- Function: turns air pressure into push and pull on a rod, inside a hard-anodised aluminium tube of 101.6 mm bore.
- Datum: the rear stop plane with the piston resting on it, forward positive.
- Stops: flat rings, 82.6 mm inside diameter, 37.3 mm apart. Travel is 25.4 mm. Inside each ring is a recess 1.6 mm deep.
- Rod: its shoulder, 17.9 mm across, bears at +12.9 mm. Behind it is a 13.46 mm pilot, cylindrical from 2 to 9.5 mm behind the shoulder, then a 1/2-20 stud.
- A 27 mm washer and a nut clamp the piston from behind with 19,700 N. They have a well to enter.
- Seals to house: O-rings 94.84 × 3.53 (bore) and 13 × 1.5 (rod), and a split PTFE band 3.2 wide × 1.6 mm thick.
- Up to 10.3 bar on either side, -20 to 80 °C.
- 500 a year.

Stops 37.3 mm apart and 25.4 mm of travel leave 11.9 mm for the rim, so both outer grooves must share that width.

6061-T6 bar is turned, with rim, bore and grooves cut in one chucking to keep them concentric. It expands with the aluminium tube, so the running clearance holds when hot. The rim is hard anodised.

- The rim is 101.36 mm, 0.24 mm under the bore. The band stands about 0.1 mm proud and keeps metal off the tube.
- The land between the grooves is 1.3 mm. It stands 1.5 mm above the band's groove, so rated pressure bends it at about 4 MPa.
- Bosses 50.8 mm across and 1 mm high thicken the middle to 13.9 mm. They enter the recesses with 0.6 mm to spare.
- The inner O-ring groove lies over the cylindrical part of the pilot and closes the leak along the stud.

CAD program (CadQuery, mm):

```python
"""Piston."""

import cadquery as cq

IN = 25.4
EDGE, FINE_EDGE = 0.4, 0.15  # broken edges: outside, and at seals and fits
BORE = 4 * IN
STROKE = 1 * IN  # what the tube leaves beside piston and spigots
TUBE_L = 1.9 * IN
MOVING_GLAND = 3.12
MOVING_W = 4.6
STUD_GLAND = 1.18
STUD_W = 2.1
SPIGOT_L = 5.5
PILOT_HOLE = 17 / 32 * IN  # larger than the thread, which passes clear through the stud seal
PILOT_D = PILOT_HOLE - 0.03
PISTON_D, PISTON_T = BORE - 0.24, TUBE_L - 2 * SPIGOT_L - STROKE
BOSS_D, BOSS_H = 2 * IN, 1  # stiffens the middle, on both faces
HUB_T = PISTON_T + 2 * BOSS_H
PISTON_ROOT, PISTON_GROOVE_Z = BORE - 2 * MOVING_GLAND, 5.7
BAND_D = BORE - 0.05
BAND_T = IN / 16
BAND_ROOT, BAND_GROOVE_Z, BAND_GROOVE_W = BAND_D - 2 * BAND_T, 1.1, 3.3
STUD_GROOVE_D, STUD_GROOVE_Z = PILOT_D + 2 * STUD_GLAND, 5.5


def groove(root_d, face_d, z, width):
    """The ring to cut for a groove with broken edges that starts at z."""
    root, face = root_d / 2, face_d / 2
    lip = face - FINE_EDGE if face > root else face + FINE_EDGE
    return (
        cq.Workplane("XZ")
        .polyline([(face, z - FINE_EDGE), (lip, z), (root, z), (root, z + width), (lip, z + width),
                   (face, z + width + FINE_EDGE)])
        .close()
        .revolve(360, (0, 0, 0), (0, 1, 0))
    )


boss = cq.Workplane("XY", origin=(0, 0, -BOSS_H)).circle(BOSS_D / 2).extrude(HUB_T)

piston = (
    cq.Workplane("XY")
    .circle(PISTON_D / 2)
    .extrude(PISTON_T)
    .edges("%CIRCLE")
    .chamfer(EDGE)
    .union(boss)
    .faces(">Z")
    .workplane()
    .hole(PILOT_HOLE)
    .faces("<Z or >Z")
    .edges()
    .chamfer(FINE_EDGE)
    .cut(groove(PISTON_ROOT, PISTON_D, PISTON_GROOVE_Z, MOVING_W))
    .cut(groove(BAND_ROOT, PISTON_D, BAND_GROOVE_Z, BAND_GROOVE_W))
    .cut(groove(STUD_GROOVE_D, PILOT_HOLE, STUD_GROOVE_Z, STUD_W))
)

result = piston
```
